- Joins four flat springs, which bear a balance's pan, to the bracket of its weighing cell.
- Datum: centre of the underside, x to the right, y to the rear.
- Bracket below: M4 threads at x = ±9 and 3 mm dowels at x = ±21, all at y = 0.
- Springs on top, 42 mm in diameter, centred at (±58, ±58). Each has three M3 screws on a 17.5 mm radius, one pointing away from the centre, and needs a 28 mm opening beneath.
- A spring passes on 12 N at most.
- Keep clear: a 7 mm key passage at (±32.5, 59), and tongues of the case 18 mm wide that reach in along the x axis to x = ±58.
- The part must drop through a 165 mm square opening with 22 mm corners.
- It is weighed with every sample, beside a magnet: light and non-magnetic. 3,000 a year.

Four springs at the corners, with the case reaching in between them, suggest an X. Two arms 14 mm wide cross at a 24 mm wide hub and end in rings 43 mm across. The gaps between the arms leave the key passages and the tongues free, and the outline is 159 mm square.

It is 4 mm 5052 aluminium plate, light and non-magnetic. 12 N on one ring, 82 mm from the centre, bends an arm with 984 N·mm; over 14 x 4² / 6 = 37 mm³ that is 26 MPa, far below yield. The plate also gives the spring screws 4 mm of thread.

The outline is laser cut. The dowel seats are milled, as a laser can't hold their width. Two round holes of 3.03 mm would need their spacing within about 0.03 mm, so only the left one is round. The right one is a slot 4 x 3.05 mm that points at it: it stops the plate turning and forgives the spacing.

The model, in FreeCAD:

```python
"""Carrier."""

import math

import FreeCAD as App
import Part
from FreeCAD import Vector

SUPPORT_XY = 58
SPIRAL_D = 42
SPIRAL_SCREW_R = 17.5
RING_BORE = 29
DOWEL_D = 3
DOWEL_PLAY = 0.03
CARRIER_DOWEL_X = 21
DOWEL_SLOT = (4, 3.05)  # length and width; the right dowel stands in a slot that points at the left one
PLATE_T = 4
CARRIER_SCREW_X = 9
CLEAR = {3: 3.4, 4: 4.5}


def both(x, *rest):
    return [(-x, *rest), (x, *rest)]


CORNERS = [45 + 90 * k for k in range(4)]
RING_R = 2**0.5 * SUPPORT_XY
RINGS = both(SUPPORT_XY, SUPPORT_XY) + both(SUPPORT_XY, -SUPPORT_XY)
SPIRAL_HOLES = [
    (
        RING_R * math.cos(math.radians(turn)) + SPIRAL_SCREW_R * math.cos(math.radians(turn + 120 * k)),
        RING_R * math.sin(math.radians(turn)) + SPIRAL_SCREW_R * math.sin(math.radians(turn + 120 * k)),
    )
    for turn in CORNERS
    for k in range(3)
]


def disc(r, x, y):
    return Part.makeCylinder(r, PLATE_T, Vector(x, y, 0))


def slot(length, width, x=0, y=0):
    r = width / 2
    h = length / 2 - r
    a, b = Vector(x - h, y - r, 0), Vector(x + h, y - r, 0)
    c, d = Vector(x + h, y + r, 0), Vector(x - h, y + r, 0)
    outline = Part.Wire([
        Part.LineSegment(a, b).toShape(),
        Part.Arc(b, Vector(x + h + r, y, 0), c).toShape(),
        Part.LineSegment(c, d).toShape(),
        Part.Arc(d, Vector(x - h - r, y, 0), a).toShape(),
    ])
    return Part.Face(outline).extrude(Vector(0, 0, PLATE_T))


def dowel_seats(body, x, y):
    """A round hole that places a plate, and a slot that keeps it from turning."""
    return body.cut([disc((DOWEL_D + DOWEL_PLAY) / 2, -x, y), slot(*DOWEL_SLOT, x, y)])


arm = Part.makeBox(RING_R, 14, PLATE_T, Vector(-RING_R, -7, 0)).fuse(disc(SPIRAL_D / 2 + 0.5, -RING_R, 0))

part = slot(2 * CARRIER_DOWEL_X + 12, 24)
part = part.multiFuse([arm.rotated(Vector(0, 0, 0), Vector(0, 0, 1), turn) for turn in CORNERS])
part = part.removeSplitter()

upright = [edge for edge in part.Edges if edge.BoundBox.ZLength > PLATE_T / 2]
part = part.makeFillet(4, upright)

holes = [disc(RING_BORE / 2 - 0.5, x, y) for x, y in RINGS]
holes += [disc(1.5, x, y) for x, y in SPIRAL_HOLES]
holes += [disc(CLEAR[4] / 2, x, y) for x, y in both(CARRIER_SCREW_X, 0)]
part = part.cut(holes)

result = dowel_seats(part, CARRIER_DOWEL_X, 0)
Part.show(result)
```
